Each piston of a rack-and-pinion air actuator needs a sliding pad that keeps the back of its rack off the wall of the greased 75 mm bore, over a stroke of about 35 mm. From the bore's axis, the rack offers a flat seat 35 mm out and 16 mm long between two end shoulders, made of two ribs that reach 9 mm to each side, with a groove more than 4 mm deep and at least 3.8 mm wide between them. The teeth press the pad to the wall with up to 4.5 kN at 8 bar, and 6,000 pads are used a year.

The pad has to slide on the cylinder's wall under 4.5 kN without scoring it. Acetal does that with little friction, and at 6,000 a year a small injection mould, parted on the pad's flat back, is the plain way to make it.

Its outer face has a radius of 37.45 mm, 0.05 mm less than the bore, so it bears over its whole width. At 15.8 by 18 mm the pressure is 4,500 / 284 = 16 MPa, which acetal stands. The length leaves 0.1 mm at each shoulder.

The pad is 2.45 mm thick in the middle and about 1.35 mm at its sides. A tongue 3.4 mm wide and 2 mm high drops into the groove and keeps the pad from creeping sideways. Bore and seat trap it, so it needs no fastener.

CAD program (FreeCAD, mm):

```python
"""Guide."""

import FreeCAD as App
import Part
from FreeCAD import Vector

PLAY = 0.05
BORE = 75
FLUTE = 2.4
SHOE_X, SHOE_L, SHOE_Y = -6.5, 16, -35

half = SHOE_L / 2 - 0.1
x0 = SHOE_X - half

guide = Part.makeCylinder(BORE / 2 - PLAY, 2 * half, Vector(x0, 0, 0), Vector(1, 0, 0))
guide = guide.common(Part.makeBox(2 * half, SHOE_Y + BORE, 18, Vector(x0, -BORE, -9)))
rib = Part.makeBox(2 * half, 2, FLUTE + 1, Vector(x0, SHOE_Y, -(FLUTE + 1) / 2))
guide = guide.fuse(rib).removeSplitter()

result = guide
Part.show(result)
```
